Line crews hang a portable loadbreak tool beside the top contact of a fuse cutout. This part gives them a horn on each side, and guides the fuse holder as it swings shut between the horns.

- It is carried by a steel foot, 39.5 mm wide and 5 mm thick. The foot's underside is flat for 7 mm behind its front edge. Datum: the middle of that edge, on the underside.
- The closed holder stands upright with its axis 18.5 mm in front of the datum. It is 33 mm wide and reaches 18.2 mm behind its axis. It arrives from the front and may be off to one side.
- The tool hooks over round bar of 9.5 mm, and must not slide off forward.
- Load: 200 N in any direction, anywhere on one horn.
- Thirty years outdoors without care.
- Yearly need: 100,000.

Both horns are bent from a single 9.5 mm rod, the size the tool takes, so one short straight in the middle carries them. The rod is S355 steel. It is welded under the foot, and the two are galvanised together.

The legs run forward 48 mm apart between centres. That leaves 38.5 mm clear for the 33 mm holder, or 2.75 mm a side. Each horn then curls upward on a 34 mm radius through 103°, so a hung tool stays in the bend. The curls splay outward by 27°, and the tips stand about 94 mm apart. A holder that swings in off-centre meets a slanted horn and is led to the middle. The tips are chamfered by 3 mm.

The worst pull is at a tip, 82.6 mm from the end of the welded straight: 200 × 0.0826 = 16.5 Nm. On π × 9.5³ / 32 = 84 mm³ that gives 196 MPa, against 355 MPa yield.

CAD program (CadQuery, mm):

```python
"""Hook rod. Two horns for the loadbreak tool; they spread to steer the tube in.

x runs forward, z up. The origin is on the rod's axis, in the middle of the welded straight:
6.5 mm behind the datum (the foot's front edge) and 4.75 mm below it.
"""

import math

import cadquery as cq

HOOK_D = 9.5
HOOK_SPAN = 48
HOOK_CORNER = 15
HOOK_LEG = 12
HOOK_R, HOOK_ARC, HOOK_SPLAY, HOOK_TIP, HOOK_CHAMFER = 34, 103, 27, 9, 3
HORN = (HOOK_CORNER + HOOK_LEG, HOOK_SPAN / 2, 0)


def on_curl(angle):
    a = math.radians(angle)
    return (HOOK_R * math.sin(a), HOOK_R * (1 - math.cos(a)))


curl = (
    cq.Workplane("XY", origin=HORN)
    .transformed(rotate=(90 - HOOK_SPLAY, 0, 0))
    .threePointArc(on_curl(HOOK_ARC / 2), on_curl(HOOK_ARC))
    .polarLine(HOOK_TIP, HOOK_ARC)
)
leg = (
    cq.Workplane("XY")
    .lineTo(0, HOOK_SPAN / 2 - HOOK_CORNER)
    .tangentArcPoint((HOOK_CORNER, HOOK_SPAN / 2), relative=False)
    .lineTo(HORN[0], HORN[1])
)
path = cq.Wire.assembleEdges(leg.ctx.pendingEdges + curl.ctx.pendingEdges)

part = (
    cq.Workplane("XZ")
    .circle(HOOK_D / 2)
    .sweep(path)
    .faces("%PLANE")
    .faces(">Z")
    .edges()
    .chamfer(HOOK_CHAMFER)
)

result = part.union(part.mirror("XZ"), clean=False)
```
